Under a rover's belly a horizontal bar swings about 7.4° each way to balance the left and right suspension; this part is its fixed pivot. Heights run from the top of the 3 mm aluminium floor. The bar is 12 mm thick with its middle 15 mm below that datum. It carries a flanged bronze bush of 16.06 mm bore, whose 1.5 mm flange lies on the bar's upper face. In the worst case the bar pushes sideways with 4.8 kN. Above the floor, a battery stands 26 mm behind the pivot's axis and a card rack 27.5 mm ahead. Mud and water reach the underside. We need one a year.

Water and grit reach the journal, so it is stainless 303, turned in one piece with its flange. The 16 mm journal is 13.8 mm long for a bush stack of 13.5 mm, which leaves 0.3 mm of end play. A washer on an M8 screw in the lower end keeps the bar on.

Above the journal a 22 mm pilot passes through the floor and catches the side load if the flange's screws slip. The push acts 7.6 mm below the pilot's shoulder: 4,800 × 7.6 / 389 mm³ gives 94 MPa, with the screw's core hole allowed for.

The flange on the floor is 50 mm across, which leaves 1 mm to the battery and 2.5 mm to the rack. It is 6 mm thick, with four M5 threads on a 38 mm circle for screws from below.

The model, in FreeCAD:

```python
"""Bar post. Z runs up from the ground; the top of the floor, from which the brief measures, is at z = 285."""

import FreeCAD as App
import Part
from FreeCAD import Vector
from math import cos, radians, sin

PITCH = {3: 0.5, 4: 0.7, 5: 0.8, 6: 1.0, 8: 1.25}  # ISO metric coarse
LEAD_IN = 0.5


def circle(pcd, count, z, start=0):
    """Points of a bolt circle about Z."""
    return [(pcd / 2 * cos(a := radians(start + 360 * k / count)), pcd / 2 * sin(a), z) for k in range(count)]


def level(points, z):
    return [(p[0], p[1], z) for p in points]


PIVOT_Z = 353
LEVER_L = 83
BAR_Z = PIVOT_Z - LEVER_L
BAR_T = 12
POST_FLANGE = 50
POST_FLANGE_T = 6
POST_PILOT = 22
POST_JOURNAL = 16
BUSH_FLANGE_T = 1.5
POST_BOLTS = circle(38, 4, 0, 45)
BELLY_Z = 282
FLOOR_T = 3
FLOOR_Z = BELLY_Z + FLOOR_T


def turned(*corners):
    """Revolves an outline of (diameter, z) or (diameter, z, chamfer) about Z."""
    points, outline = [Vector(c[0] / 2, 0, c[1]) for c in corners], []
    for k, (corner, p) in enumerate(zip(corners, points)):
        neighbours = points[k - 1], points[(k + 1) % len(points)]
        outline += [p + (q - p).normalize() * corner[2] for q in neighbours] if len(corner) > 2 else [p]
    half = Part.Face(Part.makePolygon(outline + [outline[0]]))
    return half.revolve(Vector(0, 0, 0), Vector(0, 0, 1), 360)


def drilled(shape, points, d, depth):
    """Drills upwards from these points."""
    return shape.cut([Part.makeCylinder(d / 2, depth, Vector(*p)) for p in points])


def tapped(shape, points, size, depth):
    """A blind thread, drilled three pitches deeper."""
    shape = drilled(shape, points, size, depth)
    return drilled(shape, points, size - PITCH[size], depth + 3 * PITCH[size])


def make_bar_post():
    shoulder, end, journal = BAR_Z + BAR_T / 2 + BUSH_FLANGE_T + 0.1, BAR_Z - BAR_T / 2 - 0.2, POST_JOURNAL
    post = turned((0, end), (journal, end, LEAD_IN), (journal, shoulder), (POST_PILOT, shoulder, LEAD_IN), (POST_PILOT, FLOOR_Z), (POST_FLANGE, FLOOR_Z), (POST_FLANGE, FLOOR_Z + POST_FLANGE_T, 1), (0, FLOOR_Z + POST_FLANGE_T))
    post = tapped(post, [(0, 0, end)], 8, 13)
    return drilled(post, level(POST_BOLTS, FLOOR_Z), 5, POST_FLANGE_T)


result = make_bar_post()
Part.show(result)
```
